Two forward-looking cameras sit in the nose of a camera drone, and the gap round and between them needs a dark front that doesn't disturb their alignment; 50,000 a year, outdoors in dry weather, with no load beyond handling. From the front face of the metal bracket that holds the cameras (y = 0, forward positive) and the height of their axes (z = 0), the cameras lie at x = ±29.6, each with a 6.5 mm square base from y = 1 to 3.5 and a 5.6 mm barrel to y = 8. The frame's floor is at z = −5.4 and the cover's edge at z = +5.4, both ending in a rounded nose, the cover's at y = 14.8 and 35.6 mm in half width and the floor's 0.6 mm inside it, and the floor, 1.2 mm thick, has slots from x = 24.5 to 29.1 and y = −0.05 to 1.3 on both sides.

The bezel must hide the gap yet leave the cameras to their bracket. I mould it in black PC, which keeps stray reflections low, and bond its back to the bracket's face.

Between the cameras it is an arc that ends at y = 13.2, just behind the nose's edge, with a wall of 1.2 mm in the middle and 1.6 mm at the ends. At each camera it steps back to a flange, from which a housing about 10 mm high stands clear. The lens then looks past the arc. A low tapered ring ends 0.2 mm ahead of the lens and guards it.

The sockets leave at least 0.15 mm all round base and barrel, so the bezel pushes no camera sideways. In depth the square sockets end at y = 3.8, which leaves 0.3 mm ahead of the base. Shoulders at y = 3.5 would just meet its front, with no gap, so a base or its glue that stands slightly proud would take the bezel's push and might tilt the camera.

Two tabs, 4.4 mm wide, drop into the floor's slots and place the bezel before the cover traps it. Everything draws toward the nose, with the core forming the sockets.

The model, in FreeCAD:

```python
"""Nose bezel. Closes the nose; its corner barrels stand clear round the two forward vision cameras.

y points forward and z up; the bracket's front face lies at y = 99 and the cameras' axes at z = 69.6.
"""

import math
import FreeCAD as App
import Part
from FreeCAD import Vector

WALL, DRAFT, RIB_DRAFT = 1.2, 1, 0.6
CHIN = 63
HEAD_SEAM = 75
HEAD_FLOOR = CHIN + WALL
NOSE = 113.8
BEZEL_Y = 99
BEZEL_TAB = (24.6, 29)
EYE_X, EYE_Z, EYE_D, EYE_Y = 29.6, 69.6, 10.4, 106.3
VISION_BASE = 6.5
VISION_D = 5.6
VISION_L = 4.5
BASE_GAP = 0.3  # from a camera's base to its socket's shoulder, so that the bezel never presses on it


def both(shape, x=0):
    return [shape, shape.mirror(Vector(x, 0, 0), Vector(1, 0, 0))]


def oblong(x0, x1, y0, y1, radius=0):
    return [(x0, y0, radius), (x1, y0, radius), (x1, y1, radius), (x0, y1, radius)]


def outline(corners, z=0, inset=0):
    """A closed wire through the anticlockwise corners (x, y, radius) of a rectangle, moved inward by inset."""
    points, turns = [Vector(x, y, z) for x, y, _ in corners], []
    for k, point in enumerate(points):
        come = (point - points[k - 1]).normalize()
        go = (points[(k + 1) % len(points)] - point).normalize()
        inward = go - come
        tip = point + inward * inset
        radius = corners[k][2] - inset if corners[k][2] else 0
        middle = tip + inward * (radius * (1 - math.sqrt(0.5)))
        turns.append((tip - come * radius, middle, tip + go * radius, radius))
    edges = []
    for (start, middle, end, radius), following in zip(turns, turns[1:] + turns[:1]):
        if radius:
            edges.append(Part.Arc(start, middle, end).toShape())
        edges.append(Part.LineSegment(end, following[0]).toShape())
    return Part.Wire(edges)


def prism(corners, z0, z1, draft=DRAFT):
    """A plan drawn from z0 to z1, narrowing by the draft (widening if that is negative)."""
    inset = abs(z1 - z0) * math.tan(math.radians(draft))
    return Part.makeLoft([outline(corners, z0), outline(corners, z1, inset)], True, True)


def post(d, z0, z1, draft=RIB_DRAFT):
    """A round of diameter d at z0 that narrows toward z1 by the draft."""
    length = z1 - z0
    return Part.makeCone(d / 2, d / 2 - length * math.tan(math.radians(draft)), length, Vector(0, 0, z0))


def bezel_plan(inset):
    """The bezel's face: an arc behind the nose that steps back to a flange at each eye."""
    step = EYE_X - EYE_D / 2 - 0.1 - inset
    tip, back = NOSE - 1.6 - inset, BEZEL_Y + WALL - inset
    z = CHIN - 2
    right = [Vector(35, 95, z), Vector(35, back, z), Vector(step, back, z), Vector(step - 0.2, 105.6 - inset, z)]
    left = [Vector(-p.x, p.y, z) for p in reversed(right)]
    edges = Part.makePolygon(left + right).Edges
    edges.append(Part.Arc(right[-1], Vector(0, tip, z), left[0]).toShape())
    return Part.Face(Part.Wire(edges)).extrude(Vector(0, 0, 20))


EYE = App.Placement(Vector(EYE_X, 0, EYE_Z), App.Rotation(Vector(1, 0, 0), -90))


def at_eyes(shape):
    return [s.transformed(EYE.toMatrix()) for s in both(shape, -EYE_X)]


def eye_sockets():
    half = VISION_BASE / 2 + 0.25
    base = prism(oblong(-half, half, -half, half, 1.6), EYE_Y + 0.7 - VISION_L + BASE_GAP, BEZEL_Y - 1, -DRAFT)
    return at_eyes(base.fuse(post(VISION_D + 0.5, BEZEL_Y, EYE_Y + 2)))


half, r = (HEAD_SEAM - HEAD_FLOOR) / 2, EYE_D / 2

bezel = bezel_plan(0)
bezel = bezel.cut(bezel_plan(WALL)).cut(Part.makeBox(80, BEZEL_Y - 90, 40, Vector(-40, 90, 50)))
band = prism(oblong(-70, 10, -half, half), BEZEL_Y - 0.5, NOSE, RIB_DRAFT)
bezel = bezel.common(band.transformed(EYE.toMatrix()))

# tabs into the floor
tab = Part.makeBox(BEZEL_TAB[1] - BEZEL_TAB[0], WALL, HEAD_FLOOR + 1 - (CHIN + 0.1), Vector(BEZEL_TAB[0], BEZEL_Y, CHIN + 0.1))
bezel = bezel.fuse(both(tab)).removeSplitter()

housing = prism([(-r - 0.7, -r, 0), (r, -r, 4), (r, r, 4), (-r - 0.7, r, 0)], BEZEL_Y + 0.5, EYE_Y)
barrel = housing.fuse(post(EYE_D - 1.4, EYE_Y, EYE_Y + 0.9, 30))
bezel = bezel.fuse(at_eyes(barrel)).removeSplitter()
bezel = bezel.cut(eye_sockets()).removeSplitter()

result = bezel
Part.show(result)
```
